The terminal box of a fan drive is opened for wiring and service, and must be tight to IP54 again each time its cover is screwed down, in air of -20 to 60 °C. With the fan's axis as origin and y toward the cable entries, the window to be sealed has corners at (±60, 24), (±60, 61) and (±48, 73) mm, rounded to 4 mm; the cover has a recess round it that reaches 4.2 mm beyond the window's edge and leaves a gap of 1.35 mm when metal meets metal, and its four M4 screws stand at (±41.5, 14) and (±58.5, 79.5). Yearly need: 3,000 seals.

With the gap fixed at 1.35 mm by metal stops, the seal's free thickness sets its squeeze. I take 2 mm, which gives (2 - 1.35) / 2 = 32.5%. Solid rubber squeezed that far would have to swell sideways, and the recess leaves it only 0.2 mm outside. Closed-cell EPDM foam gives way in its own volume, needs little force from four screws, and keeps water out of its cells.

The ring follows the window's edge and is 4 mm wide all round: its corners are 4 mm inside and 8 mm outside. It passes inside all four screws, so their holes need no seal of their own.

It is cut in one piece on a steel-rule die, with no joint that could leak. An adhesive back keeps it in the cover's recess when the box is opened.

The part in CadQuery (millimetres):

```python
"""Cover gasket."""

import cadquery as cq

WINDOW = [(60, 24), (60, 61), (48, 73)]
GASKET_T = 2
GASKET_W = 4


def both(points):
    """Points on the right, and their mirror images on the left."""
    return [*points, *((-x, y) for x, y in reversed(points))]


def plate(half, radius, grow=0):
    """A symmetric plate with round corners, from the right half of its outline."""
    outline = cq.Workplane("XY").polyline(both(half)).close()
    if grow:
        outline = outline.offset2D(grow, "intersection")
    return outline.extrude(GASKET_T).edges("|Z").fillet(radius)


result = plate(WINDOW, 4 + GASKET_W, GASKET_W).cut(plate(WINDOW, 4))
```
